An oil tank of about 180 L sits on a steel deck, and two of these carry it, one under each side: 80 a year. Measured along the machine from the slewing axis, the tank's floor runs from 194 to 696 mm, and the deck has M12 threads at 175 and 715 mm for each foot. A drain boss hangs 16 mm below the floor and must stay above the deck, which has a 70 mm hole there for its plug. Full, the tank weighs some 230 kg, and the machine drives over rubble, so allow three times that. The screws are put in from above with the tank in place.

A plain flat bar does everything here, so I saw it from 40 × 25 mm S235 and weld it under the tank's floor. The 25 mm height keeps the drain boss 9 mm above the deck.

The bar is 580 mm long and sticks out 39 mm past the floor at each end. That puts the 13.5 mm holes, 540 mm apart, 19 mm outside the floor's edge: an M12 cap screw's head has a 9 mm radius, which leaves 10 mm for the key and the weld.

At three times its weight the tank pulls with about 7 kN, under 2 kN for each of four screws. The holes are drilled in a jig, as they must meet threads in the deck.

The part in build123d (millimetres):

```python
"""Tank foot."""

import math
from build123d import *

Z = Vector(0, 0, 1)


def grid(xs, ys, *z):
    return [(x, y, *z) for x in xs for y in ys]


def both(value, about=0):
    return about - value, about + value


def bearing(a, b):
    return math.degrees(math.atan2(b[1] - a[1], b[0] - a[0]))


CLEAR = {3: 3.4, 5: 5.5, 6: 6.6, 8: 9, 10: 11, 12: 13.5, 16: 17.5, 20: 22, 22: 23, 27: 28}
TANK_FOOT_W, TANK_FOOT_T, TANK_BOLTS = 40, 25, grid((175, 715), (-640, -258))


def path(points, closed=True):
    """Lines through points (x, y), with rounded corners (x, y, r) and lobes."""
    spots = [(Vector(*p[:2]), *(*p, 0, 0)[2:4]) for p in points]
    runs = []
    for (a, _, ra), (b, _, rb) in zip(spots, spots[1:] + spots[:closed]):
        heading = math.radians(bearing(tuple(a), tuple(b))) - math.asin((rb - ra) / (b - a).length)
        way, right = Vector(math.cos(heading), math.sin(heading)), Vector(math.sin(heading), -math.cos(heading))
        runs.append([a + right * ra, b + right * rb, way])
    corners = list(zip(runs, runs[1:] + runs[:closed], spots[1:] + spots[:closed]))
    for before, after, (_, r, _) in corners:
        back = r * math.tan(math.radians(before[2].get_angle(after[2])) / 2)
        before[1], after[0] = before[1] - before[2] * back, after[0] + after[2] * back
    arcs = [Edge.make_tangent_arc(before[1], before[2], after[0]) for before, after, (_, r, big) in corners if r or big]
    return Wire([Edge.make_line(a, b) for a, b, _ in runs] + arcs)


def outline(points, mode=Mode.ADD):
    add(Face(path(points)), mode=mode)


def window(xs, ys, r=0, mode=Mode.SUBTRACT):
    outline([(xs[0], ys[0], r), (xs[1], ys[0], r), (xs[1], ys[1], r), (xs[0], ys[1], r)], mode)


def panel(xs, ys, r=0):
    window(xs, ys, r, Mode.ADD)


def studs(d, starts, way, mode=Mode.ADD):
    add([Solid.make_cylinder(d / 2, Vector(way).length, Plane(Vector(start), z_dir=way)) for start in starts], mode=mode)


def bore(d, starts, way):
    studs(d, starts, way, Mode.SUBTRACT)


ends = grid([x for x, _ in TANK_BOLTS[::2]], [0])
with BuildPart() as part:
    with BuildSketch():
        panel((ends[0][0] - 20, ends[1][0] + 20), both(TANK_FOOT_W / 2))
    extrude(amount=TANK_FOOT_T)
    bore(CLEAR[12], ends, TANK_FOOT_T * Z)

result = part.part
```
